The caster beam of a transfer cart rocks 2 degrees each way on a 60 mm pin, and this part joins the beam to the pin's two bushes. From the beam's mid-plane, its two side plates lie 60 to 80 mm out on each side, with 94.1 mm holes. Each bush has a 70 mm body, 40 mm long, pressed in from its own end, and a 78 mm flange outside. The hangers that hold the pin begin 88 mm out, with 2 mm of shims inside them. A hard landing puts 55 kN on the pin. One per cart, 100 a year, in workshop dust.

Both bushes need one straight bore, and one tube is easier to weld in line than two rings. So a single tube of S355 runs through both side plates. It is turned to 94 outside, and its bore is finished to 70 H7 only after the beam is welded.

The length is 144, so each end lies 72 from the middle, 8 mm inside the plate's outer face. The weld gets a corner to lie in, and the bush's flange sits partly inside the plate's hole, which saves width between the hangers.

Each plate grips 12 mm of the tube. Even without the weld, 55 kN on 2 x 12 x 94 mm is 24 MPa. The bushes sit close to the plates, so the 12 mm wall bends little. Between them 64 mm of bore stays free. The ends are chamfered, 0.8 inside to lead the bushes in and 1 outside.

CAD program (FreeCAD, mm):

```python
"""Rocker boss."""

import FreeCAD as App
import Part
from FreeCAD import Vector

BUSH_D = 70
BOSS_D = 94
BOSS_L = 144


def rim_edges(shape, radius):
    """The round edges of the given radius."""
    return [e for e in shape.Edges if isinstance(e.Curve, Part.Circle) and abs(e.Curve.Radius - radius) < 1e-6]


half = BOSS_L / 2
base = Vector(0, 0, -half)
boss = Part.makeCylinder(BOSS_D / 2, BOSS_L, base)
boss = boss.cut(Part.makeCylinder(BUSH_D / 2, BOSS_L, base))  # H7
boss = boss.makeChamfer(1, rim_edges(boss, BOSS_D / 2))
boss = boss.makeChamfer(0.8, rim_edges(boss, BUSH_D / 2))

result = boss
Part.show(result)
```
